Please design the wrist body of a picking arm, 1,500 a year, for dry indoor use. It swings ±120° about Y in a 57 mm wide fork and carries the tool drive along X. Datum: the axes' crossing. The fork's root is 49 mm straight behind.

- +Y, swing gear: Ø50 output ending at y = 19, Ø16 x 3 spigot, ten M3 on Ø27 (30° steps, none at 0° and 180°), 4 mm pin at 0°, toward the tool.
- −Y: bearing 35 x 47 x 7, outer face at y = −27; cables leave through it.
- Front, tool drive: Ø55 flange seated at x = 35, Ø42 x 3 spigot, eight M3 on Ø49 at ±45, ±75, ±105 and ±135°, 3 mm pin at 90°, on top; 28 mm square motor back to x = −24, then its Ø28 encoder, with a 2 mm round edge, to x = −36.
- The fork's 5 mm stop pin, radius 34, opposite the tool, reaches y = −23.5 and takes 30 Nm.
- An 8 mm gauge locates on the lower front edge.

The body must house a motor and hold three accurate seats on two crossing axes. I cast it in A356 in a steel mould round a sand core, which leaves the motor room, and mill it from three sides. The encoder's edge reaches 38.1 mm from the swing axis, and a sand core can stray by 0.8 mm. A room of 38.5 mm radius would clear that edge by only 0.4 mm, so I make the radius 39.5 mm, which leaves a gap of 1.4 mm and a wall of 4 mm, or 0.6 and 3.2 mm at worst.

It is a drum of 87 mm diameter and 54 mm width, so it clears each cheek by 1.5 mm and the fork's root by 5.5 mm. A round nose runs forward to x = 42.5. The tool drive's flange is 55 mm across, wider than the body, so its well is open at the sides.

The swing gear bolts to a 4 mm web. Its countersunk screws go in from the other side, through the bearing's opening, before the motor is fitted.

The stop pin runs in a groove 6 mm wide and 4.5 mm deep. At 30 Nm it presses with 880 N on 5 x 3.5 mm, or 50 MPa, which the aluminium bears. A notch in the lower front edge takes the gauge. It is 2 mm deep with 3.2 mm corners and opens only 7.4 mm wide, so a square 8 mm gauge would not enter: I ask the gauge's designer to round its corners to 3.2 mm too.

The part in CadQuery (millimetres):

```python
"""Wrist."""

import math
import cadquery as cq


def polar(radius, angle, centre=(0, 0)):
    return centre[0] + radius * math.cos(math.radians(angle)), centre[1] + radius * math.sin(math.radians(angle))


def bolt_circle(pcd, angles, centre=(0, 0)):
    return [polar(pcd / 2, angle, centre) for angle in angles]


PILOT_PLAY = 0.03
DOWEL_GRIP = 0.025
LEAD_IN = 0.5
WELL_PLAY = 0.5
J5_OUT_D, J5_OUT_PCD, J5_OUTPUT_SPIGOT_D = 50, 27, 16
J5_OUT_ANGLES = [a for a in range(0, 360, 30) if a % 180]
J6_FLANGE_D, J6_RING_PCD = 55, 49
J6_RING_ANGLES = (45, 75, 105, 135, 225, 255, 285, 315)
BEARING_D, BEARING_WIDTH, BEARING_GRIP = 47, 7, 0.015  # grip: the interference of the ring that turns
WRIST_R, WRIST_HALF, WRIST_FRONT, NOSE_R, WRIST_ROOM_HALF = 43.5, 27, 42.5, 31, 15.5
STOCK = 2
J6_SEAT, J6_SIDE_CUT = 35, 12  # the J6 reducer is as wide as the wrist, so its well is open at the sides
J6_SPIGOT_D, J5_HUB_WALL, ZERO_NOTCH = 42, 15, (8, 2, 3.5)  # the notch: width, depth, length
J5_OUTPUT_FACE, J6_MOTOR_FACE = 19, 32
STOP_R, STOP_ANGLE, STOP_D, STOP_REACH, J5_TRAVEL = 34, 180, 5, 3.5, 120
STOP_PLAY = 0.5
STOP_OVERRUN = 0.3
DRILL_POINT, REAM_STOCK, REAM_RUNOUT, TAP_RUNOUT = 140, 0.2, 1, 3  # the tap's run-out is in pitches


def barrel(radius, half, edge):
    """A drum about Y, crowned by its draft."""
    low, crown, draft = radius - 0.025 * half, 200, math.atan(0.025)
    x, y = radius - crown * math.tan(draft) * math.sin(draft), crown * math.sin(draft)
    return (
        cq.Workplane("XY")
        .moveTo(0, -half)
        .lineTo(low, -half)
        .lineTo(x, -y)
        .threePointArc((radius - crown * (1 / math.cos(draft) - 1), 0), (x, y))
        .lineTo(low, half)
        .lineTo(0, half)
        .close()
        .revolve(360, (0, 0, 0), (0, 1, 0))
        .faces("|Y")
        .edges()
        .fillet(edge)
    )


def blind_hole(d, depth, drill, runout):
    """The cutter of a tapped or reamed hole that opens toward +X."""
    end = -depth - runout
    tip = end - drill / 2 / math.tan(math.radians(DRILL_POINT / 2))
    return (
        cq.Workplane("XY")
        .polyline([(0, 0), (0, d / 2), (-depth, d / 2), (-depth, drill / 2), (end, drill / 2), (tip, 0)])
        .close()
        .revolve(360, (0, 0, 0), (1, 0, 0))
    )


# skin, faced at the sides and the front
wrist = (
    barrel(WRIST_R, WRIST_HALF + STOCK, 4)
    .union(cq.Workplane("YZ").circle(NOSE_R).extrude(WRIST_FRONT))
    .intersect(cq.Workplane("XY").box(60 + WRIST_FRONT, 2 * WRIST_HALF, 120).translate(((WRIST_FRONT - 60) / 2, 0, 0)))
)

# room
hub = cq.Workplane(obj=cq.Solid.makeCone(17.5, 19, 2.5, cq.Vector(0, J5_HUB_WALL - 1, 0), cq.Vector(0, 1, 0)))
room = (
    barrel(WRIST_R - 4, WRIST_ROOM_HALF, 3)  # clears the encoder's edge by 1.4, as the sand core can stray by 0.8
    .intersect(cq.Workplane("YZ", origin=(-70, 0, 0)).rect(140, 140).extrude(70 + J6_SEAT - 12))
    .cut(hub)
    .union(
        cq.Workplane("YZ", origin=(20, 0, 0))
        .rect(2 * WRIST_ROOM_HALF, 2 * WRIST_ROOM_HALF)
        .extrude(WRIST_FRONT - 20)
        .edges("|X")
        .fillet(4)
    )
)
wrist = wrist.cut(room)

# J5 output well and pilot
well_r, pilot_r = (J5_OUT_D + WELL_PLAY) / 2, (J5_OUTPUT_SPIGOT_D + PILOT_PLAY) / 2
j5_output = (
    cq.Workplane("XY")
    .polyline([
        (0, WRIST_HALF),
        (well_r, WRIST_HALF),
        (well_r, J5_OUTPUT_FACE),
        (pilot_r + LEAD_IN, J5_OUTPUT_FACE),
        (pilot_r, J5_OUTPUT_FACE - LEAD_IN),
        (pilot_r, J5_HUB_WALL - 2),
        (0, J5_HUB_WALL - 2),
    ])
    .close()
    .revolve(360, (0, 0, 0), (0, 1, 0))
)
wrist = wrist.cut(j5_output)

# J5 bearing seat and cable way, with a shoulder for the bearing's outer ring
seat_r, way_r = (BEARING_D - BEARING_GRIP) / 2, (BEARING_D - 4) / 2
j5_bearing = (
    cq.Workplane("XY")
    .polyline([
        (0, -WRIST_HALF),
        (seat_r + LEAD_IN, -WRIST_HALF),
        (seat_r, -WRIST_HALF + LEAD_IN),
        (seat_r, -WRIST_HALF + BEARING_WIDTH),
        (way_r, -WRIST_HALF + BEARING_WIDTH),
        (way_r, 1 - WRIST_ROOM_HALF),
        (0, 1 - WRIST_ROOM_HALF),
    ])
    .close()
    .revolve(360, (0, 0, 0), (0, 1, 0))
)
wrist = wrist.cut(j5_bearing)

# J5 stop groove, in which the fork's dowel runs
more = STOP_OVERRUN - math.degrees(STOP_PLAY / STOP_R)
low, high = STOP_ANGLE - J5_TRAVEL - more, STOP_ANGLE + J5_TRAVEL + more
groove_r = STOP_D / 2 + STOP_PLAY
stop_groove = (
    cq.Workplane("XZ", origin=(0, -WRIST_HALF, 0))
    .moveTo(*polar(STOP_R + groove_r, low))
    .threePointArc(polar(STOP_R + groove_r, STOP_ANGLE), polar(STOP_R + groove_r, high))
    .threePointArc(polar(groove_r, high + 90, polar(STOP_R, high)), polar(STOP_R - groove_r, high))
    .threePointArc(polar(STOP_R - groove_r, STOP_ANGLE), polar(STOP_R - groove_r, low))
    .threePointArc(polar(groove_r, low - 90, polar(STOP_R, low)), polar(STOP_R + groove_r, low))
    .close()
    .extrude(-(STOP_REACH + 2 * STOP_PLAY))
)
wrist = wrist.cut(stop_groove)

# J5 output screw seat, screws and dowel
wrist = wrist.cut(cq.Workplane("XZ", origin=(0, J5_HUB_WALL, 0)).circle(39 / 2).extrude(2))
wrist = (
    wrist.copyWorkplane(cq.Workplane("XZ", origin=(0, J5_HUB_WALL, 0)))
    .pushPoints(bolt_circle(J5_OUT_PCD, J5_OUT_ANGLES))
    .cskHole(3.4, 6.8, 90)  # ISO 10642
)
wrist = (
    wrist.copyWorkplane(cq.Workplane("XZ", origin=(0, J5_HUB_WALL, 0)))
    .pushPoints(bolt_circle(J5_OUT_PCD, [0]))
    .hole(4 - DOWEL_GRIP)
)

# J6 reducer well and adapter pilot
well_r, pilot_r = (J6_FLANGE_D + WELL_PLAY) / 2, J6_SPIGOT_D / 2
j6_well = (
    cq.Workplane("XY")
    .polyline([
        (WRIST_FRONT, 0),
        (WRIST_FRONT, well_r),
        (J6_SEAT, well_r),
        (J6_SEAT, pilot_r + LEAD_IN),
        (J6_SEAT - LEAD_IN, pilot_r),
        (J6_MOTOR_FACE - 1, pilot_r),
        (J6_MOTOR_FACE - 1, 0),
    ])
    .close()
    .revolve(360, (0, 0, 0), (1, 0, 0))
)
wrist = wrist.cut(j6_well)

# J6 side cuts
side_cuts = (
    cq.Workplane("YZ", origin=(J6_SEAT, 0, 0))
    .rect(2 * (NOSE_R + 8), 2 * J6_SIDE_CUT)
    .extrude(WRIST_FRONT - J6_SEAT)
)
wrist = wrist.cut(side_cuts)

# J6 ring screws and dowel
ring_screw = blind_hole(3, 8, 2.5, TAP_RUNOUT * 0.5)
for y, z in bolt_circle(J6_RING_PCD, J6_RING_ANGLES):
    wrist = wrist.cut(ring_screw.translate((J6_SEAT, y, z)))
ring_dowel = blind_hole(3 - DOWEL_GRIP, 6, 3 - DOWEL_GRIP - REAM_STOCK, REAM_RUNOUT)
wrist = wrist.cut(ring_dowel.translate((J6_SEAT, 0, J6_RING_PCD / 2)))

# zero notch: the gauge reaches from it to a pin hole in the tool's own flange, and so sets the tool drive's zero
wide, deep, length = ZERO_NOTCH
zero_notch = (
    cq.Workplane("YZ", origin=(WRIST_FRONT, 0, 0))
    .center(0, -NOSE_R + (deep - wide) / 2)
    .rect(wide, wide + deep)
    .extrude(-length)
    .edges("|X")
    .fillet(3.2)
)
wrist = wrist.cut(zero_notch)

result = wrist
```
